In a small greased gearbox this gear turns the drive through 90° and passes it to a spur stage; 8,000 are needed a year. It runs free on a fixed 2 mm pin at up to about 3,600 rpm. With heights from the motor's axis, which crosses the pin, it rests on a boss at -4.3 mm and must keep the next gear on the pin, whose back is at +3.1 mm, off the motor's pinion. That pinion has 8 teeth, module 0.5, 20°, shifted by 0.3, and lies 4.9 to 9.4 mm from the pin, followed by a 5 mm hub. The driven wheel has 38 teeth of the same module and angle, shifted by -0.3 and thinned by 0.1 mm for backlash, 12 mm from the pin, at heights -1 to +0.8 mm. The reduction is 3.5 to 1, and the motor stalls at 3.3 mN m.

An 8-tooth pinion and 3.5 to 1 give 28 face teeth. I put them between radii of 6.8 and 7.9 mm, well inside the pinion's length, on a disc 1.4 mm thick and 16 mm across, which stays clear of the pinion's hub. Their section changes with the radius, so that they roll with the pinion right across the ring.

The 12 mm centre distance then asks for a 10-tooth spur pinion. At stall it carries 3.3 x 3.5 / 2.5 = 4.6 N over the wheel's 1.8 mm face, about 17 MPa at the root. Moulded acetal bears that and runs on steel with little wear.

The bore is 2.1 mm, 0.1 mm free on the pin. Above the teeth a plain 3.8 mm sleeve runs on to +3.0 mm. It spaces the next gear, which would otherwise drop onto the motor's pinion. End play is 0.1 mm at each face.

CAD program (build123d, mm):

```python
"""Crown gear. z = 0 is its back, 4.2 mm below the motor's axis, and z points toward the next gear on the pin."""

from math import acos, cos, pi, radians, sin, tan
from build123d import *

UP = (Align.CENTER, Align.CENTER, Align.MIN)
BOTH = (-1, 1)
PIN_D = 2
RUN = 0.1
END_PLAY = 0.1
FAST_TEETH = (0.5, 20, 0.3, 1)  # module, pressure angle, shift, and the pinion's addendum in modules
BACKLASH = 0.1
PINION_Z, CROWN_Z, CROWN_PINION_Z = 8, 28, 10
CROWN_AT = -4.2
THIRD_AT = 3.1
CROWN_PINION_TOP = 1.4
CROWN_RING = (6.8, 7.9)  # inner and outer radius of the face teeth


def polar(radius, angle):
    return radius * cos(angle), radius * sin(angle)


def mirrored(points):
    """The points of one half, then the same points back along the other side of the x axis."""
    return [*points, *[(x, -y) for x, y in reversed(points)]]


def outline(points):
    with BuildSketch(mode=Mode.PRIVATE) as sketch:
        with BuildLine():
            Polyline(*points, close=True)
        make_face()
    face = sketch.sketch.faces()[0]
    return face if face.normal_at().Z > 0 else -face


def involute(angle):
    return tan(angle) - angle


def half_tooth(teeth, module, angle, shift, thinning, radius):
    """Half the angle that an involute tooth takes up at this radius."""
    pressure, pitch = radians(angle), module * teeth / 2
    thickness = module * (pi / 2 + 2 * shift * tan(pressure)) - thinning
    return thickness / (2 * pitch) + involute(pressure) - involute(acos(min(1, pitch * cos(pressure) / radius)))


def spur(teeth, form, pinion=False, gap_first=False):
    """A spur gear's outline with fully rounded roots, and a tooth or a gap on +x. Pinions are shifted out; wheels are shifted in and give the backlash."""
    module, angle, shift, addendum = form
    shift, thinning, addendum = (shift, 0, addendum) if pinion else (-shift, BACKLASH, 1)
    root, start, tip = (module * (teeth / 2 + shift + rise) for rise in (-1.25, -0.75, addendum))
    radii = [start + (tip - start) * share for share in (0, 0.2, 0.4, 0.7, 1)]
    flank, step = [(r, half_tooth(teeth, module, angle, shift, thinning, r)) for r in radii], 2 * pi / teeth
    with BuildSketch(mode=Mode.PRIVATE) as gear:
        with BuildLine():
            for k in range(teeth):
                middle = step * (k + gap_first / 2)
                rising, falling = ([polar(r, middle + way * a) for r, a in flank] for way in BOTH)
                for side in rising, falling:
                    ThreePointArc(*side[:3])
                    ThreePointArc(*side[2:])
                Line(rising[-1], falling[-1])
                ThreePointArc(falling[0], polar(root, middle + step / 2), polar(start, middle + step - flank[0][1]))
        make_face()
    return gear.sketch


def crown_tooth(radius, root, tip):
    """A face tooth's section at this radius: the rack that rolls with the motor's pinion there. Heights are from the motor's axis."""
    (module, angle, shift, _), rolling = FAST_TEETH, radius * PINION_Z / CROWN_Z
    slope = tan(acos(module * PINION_Z / 2 * cos(radians(angle)) / rolling))
    half = rolling * (pi / PINION_Z - half_tooth(PINION_Z, module, angle, shift, 0, rolling)) - BACKLASH * 0.75
    return outline(mirrored([(z, half - (z + rolling) * slope) for z in (root, tip)]))


module, _, shift, _ = FAST_TEETH
disc_top = -module * (PINION_Z / 2 + shift + 1.3)
tooth_top = -module * (PINION_Z / 2 + shift - 0.8)
with BuildPart() as tooth:
    for radius in CROWN_RING[0], sum(CROWN_RING) / 2, CROWN_RING[1]:
        with BuildSketch(Plane((radius, 0, -CROWN_AT), (0, 0, 1), (1, 0, 0))):
            add(crown_tooth(radius, disc_top, tooth_top))
    loft(ruled=True)
with BuildPart() as gear:
    Cylinder(CROWN_RING[1] + 0.1, disc_top - CROWN_AT, align=UP)
    with PolarLocations(0, CROWN_Z):
        add(tooth.part)
    with BuildSketch():
        add(spur(CROWN_PINION_Z, FAST_TEETH, pinion=True, gap_first=True))
    extrude(amount=CROWN_PINION_TOP - CROWN_AT)
    Cylinder(PIN_D - 0.1, THIRD_AT - END_PLAY - CROWN_AT, align=UP)  # spaces the third gear off the motor's pinion
    Hole((PIN_D + RUN) / 2)

result = gear.part
```
